A crossed roller bearing is filled through a radial hole in its outer ring. We need the piece that closes the hole and restores the track.

Radii are from the bearing's axis. The ring's bore is at 44.5 mm and its rim at 55. The hole is 7 mm, with a 9 mm counterbore from 53.4 outward. The hole is centred on the track, a 90 degree V for 5 mm rollers on an 88 mm circle, with a root relief 0.8 mm wide that ends at 47.5. A 3 mm pin, parallel to the bearing's axis, crosses the hole's centre line at 51.

A passing roller presses with up to 380 N at 45 degrees. Rollers must feel no step. Nothing may stand out of the rim, which sits in a bore. Overhaul must be able to draw the piece out again. It runs in grease. Yearly need: 3,000.

Since rollers run over the nose, it is the same kind of surface as the track: 100Cr6, turned from bar, hardened, and finish ground in its own ring. Ground apart, the two V-grooves would not line up closely enough.

The shank is 6.996 mm, 0.004 mm under the hole. An 8.6 mm head lands on the counterbore and sets the depth, and it ends at 54.7, so that even its edge stays 0.15 mm inside the round rim. The rollers push outward, so the cross pin holds the plug in. The force along the plug is 380 x sin 45° = 269 N, or 19 MPa over the pin's two shear faces. The pin's hole leaves 2 mm of steel on each side.

The V must not sit turned, so a slot 0.8 mm wide in the head runs parallel to the pin and shows the angle. A slot right across would look the same after half a turn, as the pin hole does. Put back the wrong way round, the V is out of line by twice the hole's offset from the middle of the track: 0.01 mm off shifts it by 0.02 mm, which on the 45 degree flanks makes a step of 0.02 x sin 45° = 0.014 mm. So the slot runs from the middle to one edge only, and points to the ring's rear face, the only one in which the pin's hole opens. The plug is ground that way round, and goes back that way at overhaul. An M3 thread in the head takes a screw to draw the plug. Its hole runs 0.7 mm into the pin hole, which does no harm.

The part in build123d (millimetres):

```python
"""Loading plug. It lies along x, with the bearing's axis at the origin. Its nose is a piece of the outer raceway, ground with the ring."""

from math import sqrt
from build123d import *

SMALL_EDGE = 0.2
HANGING_REARWARD = (Align.CENTER, Align.MAX, Align.MAX)
PILOT_PLAY = 0.004  # ground location fits
ROLLER_CIRCLE = 88
ROLLER_Z = 8.3
ROLLER_D = 5
PRELOAD = 0.002  # the grooves are ground tight on the rollers; each pair of rings is gauged, and takes the roller class that gives this
VEE = (ROLLER_D - PRELOAD) / sqrt(2)  # from a roller's centre to the apex of its 90 degree groove
RELIEF_W, RELIEF_DEPTH = 0.8, 3.5
OUTER_BORE = ROLLER_CIRCLE + 1
PLUG_HOLE = 7
PLUG_SEAT = 53.4
PLUG_END = 54.7
PLUG_D = PLUG_HOLE - PILOT_PLAY
PLUG_HEAD_D = 8.6
PULL_THREAD = 3
PULL_DEPTH = 2.9
SLOT_W, SLOT_DEPTH = 0.8, 0.5  # in line with the pin, to clock the plug by; only toward the ring's rear (-z), to show which way round it goes
PIN_D = 3
PIN_AT = 51


def half_section(points):
    """A closed outline in the XZ plane: (r, z) to revolve about z, or (x, r) to revolve about x."""
    with BuildSketch(Plane.XZ) as section:
        with BuildLine():
            Polyline(*points, close=True)
        make_face()
    return section.sketch


def raceway(side, land, z=ROLLER_Z):
    """The V-groove and its root relief, from rear to front. side: 1 in the outer ring, -1 in the inner; land: the radius at which it opens."""
    r = ROLLER_CIRCLE / 2
    half = [(land, VEE - side * (land - r)), (r + side * (VEE - RELIEF_W / 2), RELIEF_W / 2), (r + side * RELIEF_DEPTH, RELIEF_W / 2)]
    return [(x, z - h) for x, h in half] + [(x, z + h) for x, h in half[::-1]]


bore, r, head = OUTER_BORE / 2, PLUG_D / 2, PLUG_HEAD_D / 2
outline = half_section([(bore, 0), (bore, r - SMALL_EDGE), (bore + SMALL_EDGE, r), (PLUG_SEAT, r), (PLUG_SEAT, head),
                        (PLUG_END - SMALL_EDGE, head), (PLUG_END, head - SMALL_EDGE), (PLUG_END, 0)])
groove = half_section(raceway(1, bore - 1, 0))
with BuildPart() as plug:
    revolve(outline, Axis.X)
    revolve(groove, Axis.Z, mode=Mode.SUBTRACT)
    with Locations((PIN_AT, 0, 0)):
        Hole(PIN_D / 2)
    with Locations(Plane.YZ.offset(PLUG_END)):
        Hole(PULL_THREAD / 2, depth=PULL_DEPTH)
        Box(SLOT_W, PLUG_HEAD_D, SLOT_DEPTH, align=HANGING_REARWARD, mode=Mode.SUBTRACT)

result = plug.part
```
